For carrying, a cleaver's lid is locked by blocking a lever that hangs inside the rear wall, and this thumb-operated part does the blocking. Heights are from the bench, depths from the tool's front, x from its middle: the wall's inner face is at 68.4 and its outer face at 70.5, with a notch 6.6 mm wide, open below and 7.5 high, and two 2 mm holes at heights 13.5 and 16.0. With the lid shut the lever's toe spans x -1.4 to 2.6, its front at 62.5 and its lowest point at 8.2, and it pushes forward with about 5 N; a carriage may stand just in front of it, above 8.4 and up to x 0.3. The part rests on a cover at height 3, must stay below 21.5 and hold itself in both positions; 20,000 a year.

The toe must be blocked in one position and free in the other, so the part slides upright in the notch by 2.5 mm, the spacing of the two holes. Its tooth tops out at 7.9 when down, 0.3 mm under the toe, and at 10.4 when up, 2.2 mm into its path. The tooth starts at x 0.9, which clears the carriage.

The part sits astride the wall. The toe's 5 N pulls the thumb plate against the outside of the wall, and the plate is tall so that it resists tipping.

Inside, a leaf 1 mm thick carries a round bump that clicks into the holes. Between them it bends about 0.3 mm over 7 mm, a strain of 1.5 × 1 × 0.3/7² = 0.9 %, which acetal stands repeatedly. Acetal also slides dry on paint. It is moulded in one piece and drawn sideways, so leaf and bump need no slide in the mould. Straight walls along the draw would drag in the mould, so they and the tooth's walls lean in by 0.5° from the middle plane towards each side, which takes only 3 × tan 0.5° = 0.03 mm off each wall at the part's sides.

The model, in FreeCAD:

```python
"""Lock slider. Slid up, its tooth stands before the return lever's toe. Its stiff thumb plate bears on the rear wall against tipping, so a closing lid only pushes it down.
The leaf inside the wall clicks into two holes."""

import FreeCAD as App
import Part
from FreeCAD import Vector

FLOOR = 3
DEPTH = 70.7
TROUGH_Z = 21.5
LOCK_HALF, LOCK_TOOTH, LOCK_TOOTH_Y, LOCK_TRAVEL = 3, 0.9, (57.5, 62.3), 2.5
DETENT_Y = (67.3, 68.3)
DETENT_ROOT = 6.5
DETENT_Z = 13.5
BUMP_R = 1.8
DRAFT = 0.00873  # tan 0.5 degrees; the walls lean to leave the mould

front, back, (leaf_front, leaf_back), leaf_top = LOCK_TOOTH_Y[0] - 0.1, FLOOR + 2.4, DETENT_Y, DETENT_Z + 1.3
plate_top = TROUGH_Z - LOCK_TRAVEL - 0.4


def drafted(x, corners):
    """A prism from x to the part's side, with walls that lean in on the way. Its corners run anticlockwise."""
    inset, points, side = DRAFT * (LOCK_HALF - x), [Vector(x, y, z) for y, z in corners], []
    for before, corner, after in zip(points[-1:] + points[:-1], points, points[1:] + points[:1]):
        a, b = (corner - before).normalize(), (after - corner).normalize()
        moved = corner + (b - a) * (inset / a.cross(b).x)
        side.append(Vector(LOCK_HALF, moved.y, moved.z))
    wires = [Part.makePolygon(outline + outline[:1]) for outline in (points, side)]
    return Part.makeLoft(wires, True, True)


def nearest_edge(shape, point):
    return min(shape.Edges, key=lambda edge: edge.CenterOfMass.distanceToPoint(point))


half = drafted(0, [
    (front, FLOOR), (73.9, FLOOR), (74.6, 4.5), (73.4, 6.5), (DEPTH + 1.6, plate_top), (DEPTH + 0.05, plate_top),
    (DEPTH - 0.15, FLOOR + 2), (leaf_back + 0.15, FLOOR + 2), (leaf_back, leaf_top), (leaf_front, leaf_top),
    (leaf_front, DETENT_ROOT), (66.3, back), (front, back),
])
half = half.makeFillet(0.5, [
    nearest_edge(half, Vector(LOCK_HALF / 2, 74.6, 4.5)),
    nearest_edge(half, Vector(LOCK_HALF / 2, DEPTH + 1.6, plate_top)),
])
lock = half.fuse(half.mirror(Vector(0, 0, 0), Vector(1, 0, 0)))

tooth = drafted(LOCK_TOOTH, [
    (LOCK_TOOTH_Y[0], FLOOR + 1), (LOCK_TOOTH_Y[1], FLOOR + 1), (LOCK_TOOTH_Y[1], 7.9), (LOCK_TOOTH_Y[0], 7.9),
])

bump = Part.makeSphere(BUMP_R, Vector(0, leaf_back + 0.37 - BUMP_R, DETENT_Z)).common(
    Part.makeBox(
        3 * BUMP_R, BUMP_R, 3 * BUMP_R,
        Vector(-1.5 * BUMP_R, leaf_back - 0.1, DETENT_Z - 1.5 * BUMP_R),
    )
)

result = lock.fuse(tooth).fuse(bump).removeSplitter()
Part.show(result)
```
